Two lift-off hinges carry a 5 kg oven door that must swing at least 120 degrees, and four of these leaves, all interchangeable, make up the pair. The sides of cabinet and door lie in one plane with a 7 mm gap between them; from the middle of that gap, each leaf's two 1/4 inch bolts are 16 mm away and 38.1 mm apart, the door's front edge is 28.9 mm away, and the door ends 36 mm above or below the hinge's middle. The hinge pin has a knurled end of 5.24 mm that stays fixed in the lower leaf, a 5 mm end on which the upper leaf turns, and a collar 1 mm thick between them; each hinge takes 31 N square to the leaf from the door's weight, 40 N along it from the door's springs, and up to 49 N down on the collar, indoors, and 2,400 leaves are needed a year.

One shape has to serve as upper and lower leaf, on door and cabinet. So the knuckle fills only one half of the height, 31.25 mm, and the leaf turned end for end becomes its own partner. On the other half the edge is cut back to 5.6 mm from the pin's axis, 0.5 mm clear of the partner's knuckle.

The leaf is laser cut from 2.5 mm DC01, curled and zinc plated. Curling makes the bearing from the same sheet, with no tube to weld on. Its 5.2 mm bore grips the 5.24 mm knurl, yet turns freely on the 5 mm end, so both jobs need only one size.

At the bolt line, less two 7 mm holes, the bending stress is (31 x 16 + 40 x 3.85)/(48.3 x 2.5²/6) = 13 MPa. The leaf is 63.5 mm high and reaches 26 mm from the pin, inside the door's edges, with outer corners rounded to 14 mm.

The model, in FreeCAD:

```python
"""Hinge leaf. The pin lies on z; the leaf's back is y = KNUCKLE_R, and its upper half is curled into the knuckle."""

import FreeCAD as App
import Part
from FreeCAD import Vector

SIDES = (-1, 1)
CLEAR = {3: 3.4, 4: 4.5, 4.2: 4.8, 5: 5.5, 6: 6.6, 6.35: 7, 8: 9}
LEAF_H, LEAF_W, LEAF_T, LEAF_R = 63.5, 26, 2.5, 14
KNUCKLE_BORE = 5.2
KNUCKLE_CURL = 295
COLLAR_T = 1
KNUCKLE_R = KNUCKLE_BORE / 2 + LEAF_T
BOLT_D = 6.35
BOLT_OUT = 16
BOLT_PITCH = 38.1


def make_face(points):
    return Part.Face(Part.makePolygon(points + points[:1]))


def leaf_plate():
    edge = KNUCKLE_R + 0.5
    outline = [(edge, -LEAF_H / 2), (LEAF_W, -LEAF_H / 2), (LEAF_W, LEAF_H / 2), (0, LEAF_H / 2), (0, COLLAR_T / 2), (edge, COLLAR_T / 2)]
    plate = make_face([Vector(x, KNUCKLE_R, z) for x, z in outline]).extrude(Vector(0, -LEAF_T, 0))
    corners = [e for e in plate.Edges if e.CenterOfMass.x > LEAF_W - 0.01 and e.BoundBox.ZLength < 0.01]
    plate = plate.makeFillet(LEAF_R, corners)
    for s in SIDES:
        base = Vector(BOLT_OUT, KNUCKLE_R - LEAF_T, s * BOLT_PITCH / 2)
        plate = plate.cut(Part.makeCylinder(CLEAR[BOLT_D] / 2, LEAF_T, base, Vector(0, 1, 0)))
    return plate


knuckle = make_face([
    Vector(0, KNUCKLE_BORE / 2, COLLAR_T / 2),
    Vector(0, KNUCKLE_R, COLLAR_T / 2),
    Vector(0, KNUCKLE_R, LEAF_H / 2),
    Vector(0, KNUCKLE_BORE / 2, LEAF_H / 2),
]).revolve(Vector(0, 0, 0), Vector(0, 0, 1), KNUCKLE_CURL)

leaf = leaf_plate().fuse(knuckle).removeSplitter()

result = leaf
Part.show(result)
```
